- Seals a 7 mm lead where it enters a plastic encoder housing, to IP65, and passes the lead's pull to the clamp above it.
- Datum: the housing's flat seat, with the lead's axis square to it.
- Below: a well about 9 mm wide and 10.5 mm long round the axis.
- Above: a stiff plastic clamp, 22.6 x 14 mm and only 2 mm thick, with an 8.3 mm hole for the lead. Two posts, 3.8 mm across at 7.4 mm each side, stop it 0.8 mm above the seat.
- The clamp has just two small screws. It bows if the seal pushes back hard, and then leaks at the ends.
- Air inside reaches 95 °C.
- 100,000 a year.

A flat gasket squeezed over its whole face would push the thin clamp into a bow. I make the flat exactly 0.8 mm thick, as high as the posts, so it is hardly loaded. Only a bead under it seals: 0.8 mm wide and 0.3 mm high, in a closed loop of 10.7 x 13.5 mm that passes between the well and the posts. There 1.1 mm of rubber is pressed to 0.8 mm.

A sleeve of 8.6 mm rises through the clamp's 8.3 mm hole and is squeezed onto the lead. It also reaches 1.5 mm into the well. Bonded to the jacket, it carries a pull into the flat, which the clamp holds down.

The piece is pressed in soft NBR of 50 Shore A, in a mould that parts at the underside of the flat. Holes of 4 mm clear the posts.

The part in CadQuery (millimetres):

```python
"""Encoder grommet. A sleeve on a beaded seal of 50 Shore A, drawn at its free size. The sleeve is bonded to the lead's jacket and takes its pull."""

import cadquery as cq

LEAD_D = 7
CLAMP_WIDE, CLAMP_LONG, CLAMP_THICK, CLAMP_SCREW_X = 22.6, 14, 2, 7.4
SLEEVE_D = 8.6
SEAL_GAP = 0.8
CLAMP_POST_D = 3.8
BEAD_X, BEAD_Y, BEAD_R, BEAD_WIDE, BEAD_HIGH = 10.7, 13.5, 1.4, 0.8, 0.3  # the encoder grommet's sealing bead round the well
UP = (True, True, False)

seal = cq.Workplane("XY").box(CLAMP_WIDE, CLAMP_LONG, SEAL_GAP, centered=UP).edges("|Z").fillet(1)

well = (
    cq.Workplane("XY", origin=(0, 0, -BEAD_HIGH))
    .box(BEAD_X - 2 * BEAD_WIDE, BEAD_Y - 2 * BEAD_WIDE, BEAD_HIGH, centered=UP)
    .edges("|Z").fillet(BEAD_R - BEAD_WIDE)
)
bead = (
    cq.Workplane("XY", origin=(0, 0, -BEAD_HIGH))
    .box(BEAD_X, BEAD_Y, BEAD_HIGH, centered=UP)
    .edges("|Z").fillet(BEAD_R)
    .cut(well)
    .faces("<Z").edges().fillet(0.25)
)

sleeve = (
    cq.Workplane("XY", origin=(0, 0, -1.5))
    .circle(SLEEVE_D / 2)
    .extrude(1.5 + SEAL_GAP + CLAMP_THICK + 0.4)
)

result = (
    seal.union(bead)
    .union(sleeve)
    .faces(">Z").workplane(origin=(0, 0, 0))
    .hole(LEAD_D)
    .rarray(2 * CLAMP_SCREW_X, 1, 2, 1)
    .hole(CLAMP_POST_D + 0.2)
)
```
